At the heel of a toy robot's foot a wheel may roll forward only, and this part blocks it the other way. The wheel's axle is the datum. Its acetal ratchet has 32 teeth with radial steep faces, between radii of 4.5 and 5 mm, and is 2.8 mm wide at one end of the wheel. Beside it runs a tyre 12 mm across and 7.4 mm wide. The shoe's wall begins about 7 mm behind the axle, and the leg's floor is 9 mm above it. A fixed 2 mm steel pin stands 8.6 mm ahead and 2.8 mm up, between cheeks 10.8 mm apart. There is no room for a spring. The tooth pushes rearward over the top with up to 5 N, about once a second. It must work for the life of the toy in household dust; 200,000 a year.

With the wall 7 mm behind the axle, a strut behind the wheel has no room for its pin. The pawl therefore lies ahead of the wheel, reaches over it and hooks a tooth, so it works in tension.

Its own weight lays the hook on the ratchet. The hook's face is radial and meets the tooth 75° up from the rear. The push there points slightly downward and turns the hook further in, so no spring is needed. The arm passes 5.4 to 7.4 mm above the axle, over the teeth and under the leg, with room to lift the 0.5 mm that a tooth asks.

It is moulded in nylon, against the acetal ratchet. The arm is 2.1 mm wide and about as deep; the hook bears on the root of the ratchet, so the pull runs from its tip to the pin, 2.6 mm under the middle of the arm at its bend. There 5 N gives some 10 MPa, direct pull included; moist nylon yields at about 40. A 4 mm hub runs the full 10.4 mm between the cheeks, which keeps the thin arm square on its pin.

The part in CadQuery (millimetres):

```python
"""Heel pawl. Lies ahead of its wheel and hooks a tooth, so that the wheel can stand at the very heel.

The origin is the middle of the pin's bore, not the wheel's axle; x runs to the rear, y up and z along the pin.
"""

import math
import cadquery as cq

PIN_DRAFT = 0.6  # degrees, on the hub beside the arm
TYRE_W = 7.4
RATCHET_ROOT = 4.5
RATCHET_W = 2.8
RATCHET_BITE = 75
PAWL_AT, PAWL_HUB_D, PAWL_W = (-8.6, 2.8), 4, 2.1  # from the axle
PIN_BORE = 2.1


def slope(degrees):
    return math.tan(math.radians(degrees))


WHEEL_W = TYRE_W + RATCHET_W + 0.2


def polar(r, degrees):
    return cq.Vector(r * math.cos(math.radians(degrees)), r * math.sin(math.radians(degrees)))


def pawl(corners):
    """About its pin; its own weight lays it on the ratchet, and the tooth's push draws it in. The corners are measured from the axle."""
    y, z = PAWL_AT
    outline = [(corner.x - y, corner.y - z) for corner in map(cq.Vector, corners)]
    top, shoulder, foot = WHEEL_W / 2, WHEEL_W / 2 - PAWL_W, -WHEEL_W / 2
    foot_r = PAWL_HUB_D / 2 - (shoulder - foot) * slope(PIN_DRAFT)

    arm = cq.Workplane("XY").workplane(offset=shoulder).polyline(outline).close().extrude(PAWL_W)
    eye = cq.Workplane("XY").workplane(offset=shoulder).circle(PAWL_HUB_D / 2).extrude(PAWL_W)
    hub = (
        cq.Workplane("XZ")
        .polyline([(0, shoulder), (PAWL_HUB_D / 2, shoulder), (foot_r, foot), (0, foot)])
        .close()
        .revolve(360, (0, 0), (0, 1))
    )
    bore = cq.Workplane("XY").circle(PIN_BORE / 2).extrude(top + 1, both=True)
    return arm.union(eye).union(hub).cut(bore)


PAWL_TIP = polar(RATCHET_ROOT + 0.05, RATCHET_BITE)
PAWL_BACK = PAWL_TIP + polar(2, RATCHET_BITE - 52)

y, z = PAWL_AT

result = pawl([PAWL_TIP, PAWL_BACK, (2.6, 7.4), (-3.2, 7.4), (y - 0.8, z + 1.6), (y + 1, z - 1.2), (-2.4, 5.4), polar(5.6, RATCHET_BITE)])
```
